The screen head of a serving robot sits on a steel crossbar only 19 mm deep. Design the plate that joins the two.

Origin on top of the bar over its cable slot, y forward. M5 bolts come up through the bar at x ±60, and the cables through a slot of 20 x 12 mm. The plastic head cover drops over your part. Inside its foot there is room for x ±101.3, from y -82.2 to 91.3, and it has M3 inserts at x ±92, y -74 and 85, to be screwed from below. A display board with 90 x 50 mm hole spacing stands above the plate, centred at y 44.

The top tray slides out only 1 mm below the plate, so nothing may hang down. Guests lean on the head: take 50 N at its rear edge, 78 mm behind the bar. 300 a year.

The bar supports only a narrow strip, so the plate is a cantilever both ways. A hand's 50 N at the head's rear edge acts 78 mm behind the bar: 3.9 N m. Spread over the plate's whole 201.6 mm width, that would be only 16 MPa in 2.66 mm of aluminium 5052-H32. But just two bolts hold the plate down, and the bending gathers beside them. From each 8.7 mm nut it spreads to some 24 mm at the edge of the bar's flat, 7.5 mm behind the bolt. Half the moment on that width gives about 70 MPa, still less than half the yield strength of some 160 MPa.

That thickness also takes the countersinks. The four cover screws lie flush in the underside, with 1 mm of metal left above the cone, so the tray passes freely.

The plate is laser cut flat, 201.6 x 172.5 mm, 0.5 mm inside the cover's walls all round. A bend would add nothing here. The countersinks are drilled afterwards.

The bolts meet M5 clinch nuts in 6.4 mm holes, so they can be tightened from under the bar. Four 4.2 mm holes take pressed-in standoffs for the display board. The cable slot repeats the bar's 20 x 12 mm, so that plugs pass both.

The model, in build123d:

```python
"""Head base."""

import math
from build123d import *

CLEAR = {3: 3.4, 4: 4.5, 5: 5.5, 6: 6.6}  # clearance holes, ISO 273
SEAM = 0.5
DUCT = (20, 12)
HEAD_W = 210
HEAD_L = 183
HEAD_REAR = -87.5
SCREEN_LEAN = 27.5
HEAD_LEAN = 20
HEAD_RECESS = 1.5
HEAD_WALL = 3
SCREEN_WALL = 3.5
CHEEK_WALL = 2.2
HEAD_BASE_T = 2.66
HEAD_BOSS_AT = (92, (-74, 85))
HEAD_BOLT_X = 60
SCREEN_BOARD_Y = 44
SCREEN_BOARD_PITCH = (90, 50)
FLAT_HEAD = (6.72, 1.86, 2)  # ISO 10642 M3
CLINCH = {3: (4.2, 6.3, 1.5), 4: (5.4, 7.9, 2), 5: (6.4, 8.7, 2), 6: (8.7, 11, 4)}
STANDOFF_D = 4.2
SIDES = (1, -1)  # right, left


def cos(degrees):
    return math.cos(math.radians(degrees))


def tan(degrees):
    return math.tan(math.radians(degrees))


def corners(pitch, middle=(0, 0)):
    """The four points of a rectangular hole pattern."""
    return [(middle[0] + i * pitch[0] / 2, middle[1] + j * pitch[1] / 2) for i in SIDES for j in SIDES]


def pair(x, y=0):
    """A point and its mirror image."""
    return [(x, y), (-x, y)]


def holes(d, points):
    """Round holes in the sketch being drawn."""
    with Locations(*points):
        Circle(d / 2, mode=Mode.SUBTRACT)


def between(x0, x1, y0, y1, radius=0, mode=Mode.ADD):
    """A rectangle by its edges, in the sketch being drawn."""
    with Locations(((x0 + x1) / 2, (y0 + y1) / 2)):
        if radius:
            RectangleRounded(abs(x1 - x0), abs(y1 - y0), radius, mode=mode)
        else:
            Rectangle(abs(x1 - x0), abs(y1 - y0), mode=mode)


HEAD_HOLES = pair(HEAD_BOLT_X)
BOSSES = [p for y in HEAD_BOSS_AT[1] for p in pair(HEAD_BOSS_AT[0], y)]
FLIP = Rot(180, 0, 0)


def up(points, z, frame=Location()):
    """Places at these points of a frame, facing its +z."""
    return [frame * Pos(x, y, z) for x, y in points]


def down(points, z, frame=Location()):
    return [place * FLIP for place in up(points, z, frame)]


half = HEAD_W / 2 - HEAD_RECESS - CHEEK_WALL - SEAM
rear = HEAD_REAR + SCREEN_WALL / cos(SCREEN_LEAN) + HEAD_BASE_T * tan(SCREEN_LEAN) + SEAM
front = HEAD_REAR + HEAD_L - HEAD_WALL / cos(HEAD_LEAN) - HEAD_BASE_T * tan(HEAD_LEAN) - SEAM
with BuildPart() as base:
    with BuildSketch():
        between(-half, half, rear, front, 2)
        SlotOverall(*DUCT, mode=Mode.SUBTRACT)
        holes(CLINCH[5][0], HEAD_HOLES)
        holes(STANDOFF_D, corners(SCREEN_BOARD_PITCH, (0, SCREEN_BOARD_Y)))
    extrude(amount=HEAD_BASE_T)
    with Locations(*down(BOSSES, 0)):  # flush, so that the top tray slides out under them
        CounterSinkHole(CLEAR[3] / 2, FLAT_HEAD[0] / 2, counter_sink_angle=90)

result = base.part
```
